- Carries 1.5 W from the back of a small camera module to its metal housing.
- Along the lens axis, from the pitch axis: the module's back is 4 mm ahead. The housing gets a round seat bored to suit, its bottom 12.8 mm behind.
- A soft thermal pad, 5 W/mK, lies on the module's back and is squeezed to 1.1 mm.
- Camera leads pass 6.6 mm from the lens axis.
- It must go in from the open front, after motor screws that are driven across its place.
- The head is swung by tiny motors. 60 a year.

A plain round bar is enough. The distance from module to seat is 16.8 mm, and the squeezed pad takes 1.1 mm, so the post is 15.7 mm long.

The diameter weighs heat against room and mass. At 11 mm it stays 1.1 mm clear of the leads and weighs 4 g. In 6061 aluminium it loses 1.5 × 0.0157 / (167 × 0.000095) = 1.5 K along its length. The pad over the same area costs 3.5 K, so a better metal such as copper would gain little and weigh three times as much.

It has no thread or flange, since it is bonded into its seat after the motor's screws are in. Turned, faced and parted off, it is a few minutes' work.

The part in build123d (millimetres):

```python
"""Heat post."""

from functools import cache
from build123d import *

CAMERA_Y = (-13, 14)
CAMERA_WALL = 2
MODULE_SIZE = (16, 7)
HEAT_POST_D = 11
HEAT_POST_SUNK = 0.8
HEAT_PAD_GAP = 1.1


def discs(d, points, plane):
    with BuildSketch(plane) as sketch:
        with Locations(*points):
            Circle(d / 2)
    return sketch.sketch


def pins(d, points, start, end, plane=Plane.XY, mode=Mode.ADD):
    """Round bosses square to a plane, between two distances from it."""
    extrude(discs(d, points, plane.offset(start)), amount=end - start, mode=mode)


ORIGIN = [(0, 0)]
CAMERA_FLOOR, MODULE_FRONT = CAMERA_Y[1] - CAMERA_WALL, CAMERA_Y[0] + 2
MODULE_BACK, HEAT_POST_FOOT = MODULE_FRONT + MODULE_SIZE[1], CAMERA_FLOOR + HEAT_POST_SUNK
HEAT_POST_L = HEAT_POST_FOOT - MODULE_BACK - HEAT_PAD_GAP


@cache
def make_heat_post():
    """Carries the camera's 1.5 W from the pad on its back to the housing; it is bonded in once the pitch motor's screws are driven.
    z = 0 is the seat's bottom, 12.8 behind the pitch axis; z runs ahead along the lens axis, to the pad."""
    with BuildPart() as post:
        pins(HEAT_POST_D, ORIGIN, 0, HEAT_POST_L)
    return post.part


result = make_heat_post()
```
